A walk-behind lifter is steered by turning its whole rear drive unit, and this part joins the unit to the steering stem. From the steering axis: the unit's round top is 140 mm across, with four M10 threads on a 56 mm radius, at 45° to the direction of travel. The stem ends in a 38 mm spigot below a 44 mm shoulder. A 16 mm stop pin must stand 55 mm behind the axis to limit steering. Over the threads, fixed steelwork passes 28 mm above the unit's top, and the M10 screw heads are 10 mm high. The wheel carries about 3 kN and pushes with 960 N at the floor, 305 mm below the joint. An operator leaning on the tiller puts 2.2 kN on the pin. Yearly need: 150.

The drive unit fixes the bolt circle, and the steelwork above limits the height. That leaves a thick, flat disc: 140 mm across to match the unit's top, laser-cut from 15 mm S355, welded to the stem and zinc-plated.

With 15 mm of plate and 10 mm of screw head, 3 mm is left under the fixed steel, so I can't go much thicker. The same thickness holds the stop pin over 15 mm of its length.

The wheel's push bends the joint by 960 N × 0.305 m = 293 N m. Two screws on each side, 79 mm apart, share it at 293 / (2 × 0.079) = 1.9 kN each, which is light for M10.

The centre hole is 38.3 mm, so the spigot centres the stem before welding and the shoulder rests on the upper face. The screw holes are 11 mm. The stop pin's hole is reamed to 16 mm for a press fit, and 7 mm of steel remains outside it.

The model, in FreeCAD:

```python
"""Stem flange."""

from math import cos, radians, sin
import FreeCAD as App
import Part
from FreeCAD import Vector

CLEAR = {3: 3.4, 4: 4.5, 5: 5.5, 6: 6.6, 8: 9, 10: 11, 12: 13.5}  # ISO 273 clearance holes


def polar(r, angle, about=(0, 0)):
    return about[0] + r * cos(radians(angle)), about[1] + r * sin(radians(angle))


STEM_FLANGE_D = 140
STEM_FLANGE_T = 15
STEM_BOLTS_R = 56
STEM_SPIGOT = 38
STOP_R = 55
STOP_D = 16


def holes(d, *places):
    return [Part.makeCylinder(d / 2, STEM_FLANGE_T + 2, Vector(x, y, -1)) for x, y in places]


STEM_BOLTS = [polar(STEM_BOLTS_R, 45 + 90 * k) for k in range(4)]

flange = Part.makeCylinder(STEM_FLANGE_D / 2, STEM_FLANGE_T)
flange = flange.cut(
    holes(STEM_SPIGOT + 0.3, (0, 0))
    + holes(CLEAR[10], *STEM_BOLTS)
    + holes(STOP_D, (-STOP_R, 0))
)

result = flange
Part.show(result)
```
